Both ends of a lifting crank, a steel tube of 50 mm outside and 38 mm inside diameter, need a journal fixing, and this part provides it. A bought shoulder bolt is screwed into it on the tube's axis: shoulder 16 mm in diameter and 25 mm long, then a neck of 9.6 mm over 4 mm, then M12 thread to 18 mm below the shoulder. The bolt turns in a bushed plate 10 mm thick, which stands 3 mm outside this part's end face, and 16 mm of shoulder must stick out. Each end carries up to 7 kN across the axis. The yearly number is 120.

The bolt is a cantilever: 7 kN acts about 8 mm outside the end face, which makes 56 N m. If the shoulder merely sat on the face, the 9.6 mm neck would take that with 56 N m / 87 mm³ = 640 MPa. So the part has a 16 mm socket, 9 mm deep, that takes in the surplus shoulder. The bending then falls on the full 16 mm, with 56 N m / 402 mm³ = 139 MPa, and the neck only holds the bolt in.

All the shapes are round and coaxial, so it is turned from S355, which welds to the tube. A 10 mm thick head has the tube's 50 mm diameter, and a 37.8 mm spigot centres it in the bore. The M12 thread runs through to 28 mm, just past the bolt's tip.

CAD program (build123d, mm):

```python
"""Crank end."""

import math
from build123d import *

BUSH_BORE = 16
PIVOT_THREAD = 12
PIVOT_SHOULDER = 16
LONG_SHOULDER = 25
CRANK_D = 50
CRANK_WALL = 6
CRANK_PLUG = 10


def polar(length, angle, about=(0, 0)):
    return about[0] + length * math.cos(math.radians(angle)), about[1] + length * math.sin(math.radians(angle))


def slant(a, b):
    return math.degrees(math.atan2(b[1] - a[1], b[0] - a[0]))


def outline(points):
    """A polygon as a face, to be added to a sketch; a third number rounds that corner."""
    corners = [Vector(p[0], p[1]) for p in points]
    face = Face(Wire.make_polygon(corners))
    if face.normal_at().Z < 0:
        face = Face(Wire.make_polygon(corners[::-1]))
    for corner, point in zip(corners, points):
        if len(point) > 2:
            face = face.fillet_2d(point[2], [face.vertices().sort_by_distance(corner)[0]])
    return face


def chamfered(points):
    """A turned section (radius, z); a third number chamfers that corner."""
    out = []
    for k, point in enumerate(points):
        if len(point) == 2:
            out.append(tuple(point))
        else:
            out += [polar(point[2], slant(point, other), point) for other in (points[k - 1], points[(k + 1) % len(points)])]
    return out


CRANK_SOCKET, CRANK_END_L = LONG_SHOULDER - PIVOT_SHOULDER, 28  # the bolt's shoulder sits in the socket, so that its neck is not bent
CRANK_END = [(BUSH_BORE / 2, 0, 0.5), (CRANK_D / 2, 0, 0.5), (CRANK_D / 2, -CRANK_PLUG), (CRANK_D / 2 - CRANK_WALL - 0.1, -CRANK_PLUG),
             (CRANK_D / 2 - CRANK_WALL - 0.1, -CRANK_END_L, 1), (PIVOT_THREAD / 2, -CRANK_END_L), (PIVOT_THREAD / 2, -CRANK_SOCKET), (BUSH_BORE / 2, -CRANK_SOCKET)]
section = CRANK_END

with BuildPart() as part:
    with BuildSketch(Plane.XZ):
        add(outline(chamfered(section)))
    revolve(axis=Axis.Z)

result = part.part
```
